- The tread of a load roller under a pallet truck's fork tip, running on dusty concrete at 1 m/s.
- It goes on a steel hub, 60 in diameter and 80 wide, for good. The rim has two grooves, 4 wide and 1.5 deep, centred 20 from each face, and six round pockets, 8 wide and 3 deep, round its middle.
- The hub's axis must stand 37 above the floor.
- A second roller runs 100 away, axis to axis. Side plates stand 82 apart.
- Load 1.7 kN, up to 3.3 kN when one roller crosses a sill alone.
- The rollers do not steer, so tight turns drag the tread sideways.
- It must not mark floors.
- 1,200 a year.

The axle height fixes the diameter at 74 mm, which leaves a wall of 7 mm on the hub. I mould it in TPU, a tough polyurethane that stands scuffing and does not mark like black rubber.

It is moulded straight onto the hub, so it fills the rim's grooves and pockets. The two ribs formed in the grooves hold it against sideways drag, and the six studs keep it from creeping round the hub. The bond does not have to do this alone.

The tread uses the hub's full 80 mm, which keeps the level load to 1,664/80 = 21 N per mm of width. From the middle the radius falls by 0.5 mm to each side, and the edges have a 1 mm chamfer. That takes load off the edges in a turn. It also lets the mould part at the middle and draw off both ways.

CAD program (build123d, mm):

```python
"""Roller tyre."""

import math
from build123d import *

ROLLER_D = 74
ROLLER_W = 80
ROLLER_HUB = 60
CROWN = 0.5
RIM_GROOVE, RIM_POCKET = (4, 1.5), (8, 3)  # width and depth: grooves key a tread to its hub sideways, and pockets against turning
ROLLER_KEYS = (20, 6)
Z = Vector(0, 0, 1)
HIGH = (Align.CENTER, Align.CENTER, Align.MAX)


def circle_of(d, count, start=45, at=(0, 0)):
    turns = [math.radians(start + 360 * k / count) for k in range(count)]
    return [(at[0] + d / 2 * math.cos(a), at[1] + d / 2 * math.sin(a)) for a in turns]


def outline(points, r=0, plane=Plane.XY):
    area = sum(p[0] * q[1] - p[1] * q[0] for p, q in zip(points, points[1:] + points[:1]))
    with BuildSketch(plane) as shape:
        Polygon(*(points if area > 0 else points[::-1]), align=None)
        if r:
            fillet(shape.vertices(), r)
    return shape.sketch


def chamfered(profile):
    """Corners (r, z) of a turned section; a third number is a chamfer there."""
    points = []
    for before, p, after in zip(profile[-1:] + profile, profile, profile[1:] + profile[:1]):
        corner = Vector(p[:2])
        cuts = [corner + (Vector(q[:2]) - corner).normalized() * p[2] for q in (before, after)] if len(p) > 2 else [corner]
        points += [(round(c.X, 4), round(c.Y, 4)) for c in cuts]
    return points


def turned(profile):
    revolve(outline(chamfered(profile), plane=Plane.XZ), Axis.Z)


def rim_grooves(width, keys):
    return [(z - RIM_GROOVE[0] / 2, z + RIM_GROOVE[0] / 2) for z in (keys[0], width - keys[0])]


def keyed_rim(d, width, keys):
    """The outside of a hub, with its two grooves."""
    r, floor = d / 2, d / 2 - RIM_GROOVE[1]
    return [(r, 0), *[p for a, b in rim_grooves(width, keys) for p in ((r, a), (floor, a), (floor, b), (r, b))], (r, width)]


def rim_pockets(d, width, keys):
    """The mouths of the pockets round the middle of a rim."""
    return [Plane((x, y, width / 2), Z, (x, y, 0)) for x, y in circle_of(d, keys[1], 180 / keys[1])]


def pockets(mouths, mode):
    with Locations(*mouths):
        Cylinder(RIM_POCKET[0] / 2, RIM_POCKET[1], align=HIGH, mode=mode)


ROLLER_RIM = (ROLLER_HUB, ROLLER_W, ROLLER_KEYS)


def tread(d, rim):
    """A crowned polyurethane tread, which draws from its middle to both sides. It fills the grooves and pockets of the blasted and primed rim."""
    width = rim[1]
    turned([(d / 2 - CROWN, 0, 1), (d / 2, width / 2), (d / 2 - CROWN, width, 1), *keyed_rim(*rim)[::-1]])
    pockets(rim_pockets(*rim), Mode.ADD)


with BuildPart() as tyre:
    tread(ROLLER_D, ROLLER_RIM)

result = tyre.part
```
